We need the top plate of a quadcopter's centre frame, 120 a year. It ties four arms together and carries the avionics.

Datum is the centre, x to the right; the arms lie on the diagonals.
- Clamp blocks 20 mm above the arms' axes carry the plate. Their M4 bolts are 77 and 127 mm out along each arm, 19 mm to either side. An M3 screw 127 mm out pins each tube.
- M3 standoffs: (102, 28) and its three quarter turns.
- Canopy: M3, 97 mm out on each arm, screwed from above.
- Avionics deck: M3 at (±32, ±84), also from above.
- The power board underneath is a cross, 144 mm long in x and 120 mm in y, with arms 56 mm wide. It must lift out with the plate in place.

The shell leaves 115 mm from the centre on the flats and 139 mm on the diagonals. Each rotor lifts 99 N, 600 mm out. A second plate lies 40 mm below.

The plate has to be a ring, because the board comes out through its middle. The opening is 148 x 124 mm with slanted corners, which leaves 2 mm round the ends of the board's arms and keeps metal over the inner clamps.

Two arms on one side bring 2 × 99 × 0.424 = 84 N m. Across the 42.5 mm between the plates' mid-planes that is about 2 kN. The narrowest section, through one of the standoff holes, has two strips, 30.6 and 34 mm wide and 2.5 mm thick, and sees 12 MPa on average. So 2.5 mm is enough, and 7075-T6 keeps strength at the bolt holes for the day an arm hits something.

The outline is 216 mm across the flats and reaches 134 mm along each arm, beyond the outer bolts. Clamp bolts get 4.5 mm holes, standoffs and tube pins 3.4 mm. Canopy and deck screws need threads in thin sheet, so their eight holes are 4.2 mm, for clinch nuts of a grade hard enough for 7075-T6.

It is flat, so it is laser-cut, then drilled for the clinch nuts and anodised.

The model, in build123d:

```python
"""Upper plate."""

import math
from build123d import *

ARM_ANGLES = (-45, 45, 135, 225)  # front right, rear right, rear left, front left
M3_CLEAR = 3.4
M4_CLEAR = 4.5
M3_CLINCH = 4.2
PLATE_T = 2.5
PLATE_PLAN = (108, 46, 134, 26)  # half size, half flat, reach along an arm, half width there
CLAMP_RS, CLAMP_BOLT_Y = (77, 127), 19
COVER_SCREW_R = 97  # canopy screws, along each arm
SPACER_AT = (102, 28)
HATCH = [(74, 30, 3), (66, 30, 3), (30, 62, 3)]  # a quarter of the opening through which the power board lifts out
DECK_SCREWS = [(x, y) for x in (-32, 32) for y in (-84, 84)]
CUT = Mode.SUBTRACT


def outline(points):
    """A face within the points; a third number rounds that corner."""
    area = sum(a[0] * b[1] - a[1] * b[0] for a, b in zip(points, points[1:] + points[:1]))
    points = points if area > 0 else points[::-1]
    corners, edges = [Vector(p[:2]) for p in points], []
    ends = [[c, c] for c in corners]
    for k, (c, point) in enumerate(zip(corners, points)):
        if len(point) > 2:
            back, on = (corners[k - 1] - c).normalized(), (corners[(k + 1) % len(corners)] - c).normalized()
            half = math.acos(back.dot(on)) / 2
            ends[k] = [c + way * (point[2] / math.tan(half)) for way in (back, on)]
            edges.append(Edge.make_three_point_arc(ends[k][0], c + (back + on).normalized() * (point[2] / math.sin(half) - point[2]), ends[k][1]))
        else:
            edges.append(None)
    lines = [Edge.make_line(a[1], b[0]) for a, b in zip(ends, ends[1:] + ends[:1])]
    return Face(Wire([e for pair in zip(edges, lines) for e in pair if e]))


def polar(r, angle, side=0):
    c, s = math.cos(math.radians(angle)), math.sin(math.radians(angle))
    return (r * c - side * s, r * s + side * c)


def mirrored(quarter):
    """A whole outline from the corners of its first quarter."""
    half = quarter + [(-x, y, r) for x, y, r in quarter[::-1]]
    return half + [(-x, -y, r) for x, y, r in half]


def on_arms(r, sides=(0,)):
    return [polar(r, angle, side) for angle in ARM_ANGLES for side in sides]


def plan(half, flat, reach, wide, inset=0):
    """The body's sixteen corners: four flats, and a short face toward each arm."""
    half, flat, reach, wide = half - inset, flat - inset / 10, reach - inset, wide - inset / 3
    return [p for a in range(0, 360, 90) for p in (polar(half, a, -flat), polar(half, a, flat), polar(reach, a + 45, -wide), polar(reach, a + 45, wide))]


SPACERS = [polar(SPACER_AT[0], a, SPACER_AT[1]) for a in range(0, 360, 90)]
CLAMP_BOLTS = [p for r in CLAMP_RS for p in on_arms(r, (-CLAMP_BOLT_Y, CLAMP_BOLT_Y))]

with BuildPart() as plate:
    with BuildSketch():
        add(outline([(*p, 4) for p in plan(*PLATE_PLAN)]))
        add(outline(mirrored(HATCH)), mode=CUT)
        for places, d in ((CLAMP_BOLTS, M4_CLEAR), (on_arms(COVER_SCREW_R) + DECK_SCREWS, M3_CLINCH), (SPACERS + on_arms(CLAMP_RS[1]), M3_CLEAR)):
            with Locations(*places):
                Circle(d / 2, mode=CUT)
    extrude(amount=PLATE_T)

result = plate.part
```
